On each arm of a four-rotor aircraft, two cross braces meet the arm just inboard of the motor's mount. Needed: the lower half of the clamp at that point, which must also stop the mount from rolling about the round arm.

Datum: where the three tubes' axes meet; x points outward along the arm.

- The arm, 6 mm in diameter, runs straight through. Its inner end stands against a stop in another clamp, so it can slip only outward.
- Two 6 mm braces leave at 135° and -135°, with their ends 10.5 mm from the datum.
- The upper half takes M2.5 screws at (-14.5, ±6), which reach 5.5 mm below the tubes' plane.
- The mount offers a flat shelf 4 mm below that plane, from x = 13.25 to 19.25 and 16 mm wide, with a wall at its outer end.
- Rolling moment: up to 100 N mm either way.
- In a crash the arm must be able to slip lengthwise, and the braces to pull out.
- Annual need: 24.

The braces cannot roll about the arm, so whatever is clamped to them stays level. I use that by extending this half outward as a nose that lies on the mount's shelf.

The nose is 13 mm wide and ends at x = 18.5, which gives 5.25 mm of overlap and leaves 0.75 mm before the wall. Its underside is cut flat at 4 mm below the tubes' plane. A roll either way presses one edge on the shelf: 100 N mm / 6.5 mm = 15 N. Nothing hooks the two parts together, so the arm can still slide outward and take the mount along. Inward it cannot: its inner end is on its stop, and the mount's wall would meet the nose after 0.75 mm.

The tubes lie in half-round grooves, and the face stands 0.3 mm off their plane so that the screws squeeze them. The body is 5.2 mm deep at the screws, for two diameters of M2.5 thread. Milled PA6 is light and gives the grooves and the flat in two set-ups.

The model, in build123d:

```python
"""Brace strap bottom. The braces hold it level, and the flat on its nose holds the motor mount level; the tubes stay free to slip in a crash."""

from build123d import *

BRANCH = 135  # angle at which the braces leave the arm
TUBE_D = 6
BRACE_SEAT = 10.5
SPLIT = 0.3  # from the tubes' plane to each half
FITTING_SCREW = 2.5  # through the top half, tapped in the bottom one
STRAP_BOTTOM = 5.5
STRAP_ROUND = 1
BRACE_STRAP_PLAN, BRACE_STRAP_RIM = [(0, 0), (-11.5, 11.5), (-14.5, 6), (-14.5, -6), (-11.5, -11.5)], 4
BRACE_STRAP_SCREWS = [(-14.5, 6), (-14.5, -6)]
NOSE_L, NOSE_W = 18.5, 13  # the bottom half reaches out to the motor mount
LAP_L, LAP_DEPTH = 6, 4  # the flat on which that nose lies on the mount, below the tubes' plane
COLUMN_STRAP_WAIST = 8
GROOVE_RUN = 32  # grooves run out past the rim
ON = (Align.CENTER, Align.CENTER, Align.MIN)


def groove(d, angle, start):
    """The room for a tube that leaves a fitting at that angle. Its round end is the tube's stop."""
    with BuildPart() as room:
        with BuildSketch():
            with Locations(((start + GROOVE_RUN) / 2, 0)):
                SlotCenterToCenter(GROOVE_RUN - start, d)
            split(bisect_by=Plane.XZ)
        revolve(axis=Axis.X)
    return room.part.rotate(Axis.X, 90).rotate(Axis.Z, angle)


BRACE_STRAP_GROOVES = [(TUBE_D, 180, -NOSE_L - TUBE_D / 2), (TUBE_D, BRANCH, BRACE_SEAT), (TUBE_D, -BRANCH, BRACE_SEAT)]


def rounded_plan(points, rim, waist=0):
    with BuildSketch() as plan:
        Polygon(*points, align=None)
        offset(amount=rim)
        if waist:
            fillet(plan.vertices().sort_by_distance((0, 0, 0))[:2], waist)
    return plan.sketch


def fitting_half(plan, top, edge, grooves, screws, hole):
    """Half of a split fitting, above the tubes' plane. A bottom half is turned over in the frame."""
    with BuildPart() as half:
        with BuildSketch(Plane.XY.offset(SPLIT)):
            add(plan)
        extrude(amount=top - SPLIT)
        fillet(half.edges().group_by(Axis.Z)[-1], edge)
        add([groove(*g) for g in grooves], mode=Mode.SUBTRACT)
        with Locations(*screws):
            Hole(hole / 2)
    return half.part


def brace_strap_plan(nose):
    if not nose:
        return rounded_plan(BRACE_STRAP_PLAN, BRACE_STRAP_RIM)
    tip, side = NOSE_L - BRACE_STRAP_RIM, NOSE_W / 2 - BRACE_STRAP_RIM
    return rounded_plan([(-side, -side), (tip, -side), (tip, side), (-side, side), *BRACE_STRAP_PLAN[1:]], BRACE_STRAP_RIM, COLUMN_STRAP_WAIST)


with BuildPart() as strap:
    add(fitting_half(brace_strap_plan(nose=True), STRAP_BOTTOM, STRAP_ROUND, BRACE_STRAP_GROOVES, BRACE_STRAP_SCREWS, FITTING_SCREW))
    with Locations((NOSE_L, 0, LAP_DEPTH)):
        Box(2 * LAP_L, 2 * NOSE_W, STRAP_BOTTOM, align=ON, mode=Mode.SUBTRACT)

result = strap.part
```
